Where a 12 kV busbar leaves the panel for the next one, an insulator must lead it through the earthed side wall, with room for two 80 x 10 mm bars with edges rounded to 2 mm, face to face, on edge and centred on its axis. It is fitted from inside against a 3 mm plate with a 134 mm round opening and four M8 threads on a 140 mm square; the next bushing is 188 mm away, and outside, a removable earthed hood leaves 115 mm from the plate's inner face. While the hood is on, only this panel's bar is in the bushing, and it ends 30 mm inward of that face; the next panel's bar comes right through once the hood is off. It must keep 125 mm through air between bare bar and earthed metal and withstand 75 kV impulse in condensing indoor air; at 50 kA peak half a metre of bar pushes sideways with 2·10⁻⁷ × 50,000² × 0.5 / 0.188 = 1330 N, and 1800 are needed a year.

Epoxy gelled under pressure gives insulation, ribs and mounting flange in one piece. The bushing is a tube, 110 mm outside, that reaches 113 mm out from the plate's inner face, 2 mm short of the hood, and 128 mm inward. From the plate round the outer rim to the bar is about 110 + 14 mm in a straight line, and the ribs lengthen that to some 125 mm. That is for the next panel's bar; with the hood on, this panel's bar ends 30 + 115 = 145 mm from it.

Four ribs on each side lengthen the surface path for damp. They are 130 mm across, so the outer ones still pass the 134 mm opening.

A 14 mm web inside guides the bars. Its slot, 20.6 x 80.6 mm, takes both with 0.6 mm of play, and the 1330 N spreads over 14 x 80 mm, or 1.2 MPa. The bore widens from 90 mm at the web to 94 mm at each end, so a core draws out either way.

The flange is 170 mm square and leaves 18 mm to the next one.

CAD program (OpenSCAD, mm):

```openscad
/*
Wall bushing. Shedded on both sides of the wall. The slot in its web takes the busbar, and beside it the next panel's.
*/

$fn = 120;
eps = 0.01;

BOTH = [-1, 1];
CLEAR_8 = 9;  // clearance hole for M8
FLANGE = 170;
FLANGE_T = 14;
FLANGE_PITCH = 140;
BUS_W = 80;
BUS_T = 10;
// from the plate's inner face; 125 through air on both sides
BUSHING_R = 55;
BUSHING_ENDS = [-128, 113];
BUSHING_WEB = [-60, -46];

ARC_STEPS = 6;  // facets in each rounded corner of the half section

function corners(dx, dy) = [for (i = BOTH, j = BOTH) [i * dx / 2, j * dy / 2]];

function unit(v) = v / norm(v);

// Points of the arc of radius r that rounds corner p between its neighbours a and b.
function arc(a, p, b, r) =
    let (
        u = unit(a - p),
        v = unit(b - p),
        half = acos(u * v) / 2,
        centre = p + unit(u + v) * r / sin(half),
        start = p + u * r / tan(half) - centre,
        from = atan2(start[1], start[0]),
        sweep = sign(cross(v, u)) * (180 - 2 * half)
    )
    [for (k = [0 : ARC_STEPS])
        let (t = from + sweep * k / ARC_STEPS)
        centre + r * [cos(t), sin(t)]];

function xy(p) = [p[0], p[1]];

// A polygon; a third number rounds that corner.
module outline(points) {
    n = len(points);
    polygon([
        for (i = [0 : n - 1])
            let (p = points[i])
            each len(p) > 2
                ? arc(xy(points[(i + n - 1) % n]), xy(p), xy(points[(i + 1) % n]), p[2])
                : [p]
    ]);
}

// Points of a rising row of rounded, drafted ribs, for a half section.
function sheds(core, tip, first, pitch, count) =
    let (root = 0.32 * pitch, crest = 0.18 * pitch)
    [for (k = [0 : count - 1])
        let (z = first + k * pitch)
        each [
            [core, z - root],
            [tip, z - crest, 0.8 * crest],
            [tip, z + crest, 0.8 * crest],
            [core, z + root]
        ]];

module rounded_rectangle(w, h, r) {
    offset(r = r)
        square([w - 2 * r, h - 2 * r], center = true);
}

// A rectangle with round corners, from z0 to z1.
module pad(w, h, r, z0, z1) {
    translate([0, 0, z0])
        linear_extrude(height = z1 - z0)
            rounded_rectangle(w, h, r);
}

FLANGE_BOLTS = corners(FLANGE_PITCH, FLANGE_PITCH);

inner = BUSHING_ENDS[0];
outer = BUSHING_ENDS[1];
r = BUSHING_R;
bore = BUSHING_R - 10;
ribs = concat(
    sheds(r, r + 10, inner + 20, 20, 4),
    sheds(r, r + 10, outer - 80, 20, 4)
);

module body() {
    rotate_extrude()
        outline(concat(
            [[bore + 2, inner, 3], [r, inner, 3]],
            ribs,
            [
                [r, outer, 3],
                [bore + 2, outer, 3],
                [bore, BUSHING_WEB[1]],
                [0, BUSHING_WEB[1]],
                [0, BUSHING_WEB[0]],
                [bore, BUSHING_WEB[0]]
            ]
        ));
}

module flange() {
    translate([0, 0, -FLANGE_T])
        linear_extrude(height = FLANGE_T)
            difference() {
                rounded_rectangle(FLANGE, FLANGE, 14);
                circle(r = r - 2);
            }
}

difference() {
    union() {
        body();
        flange();
    }
    pad(2 * BUS_T + 0.6, BUS_W + 0.6, 2, BUSHING_WEB[0] - eps, BUSHING_WEB[1] + eps);
    for (at = FLANGE_BOLTS)
        translate([at[0], at[1], -FLANGE_T - eps])
            cylinder(d = CLEAR_8, h = FLANGE_T + 2 * eps);
}
```
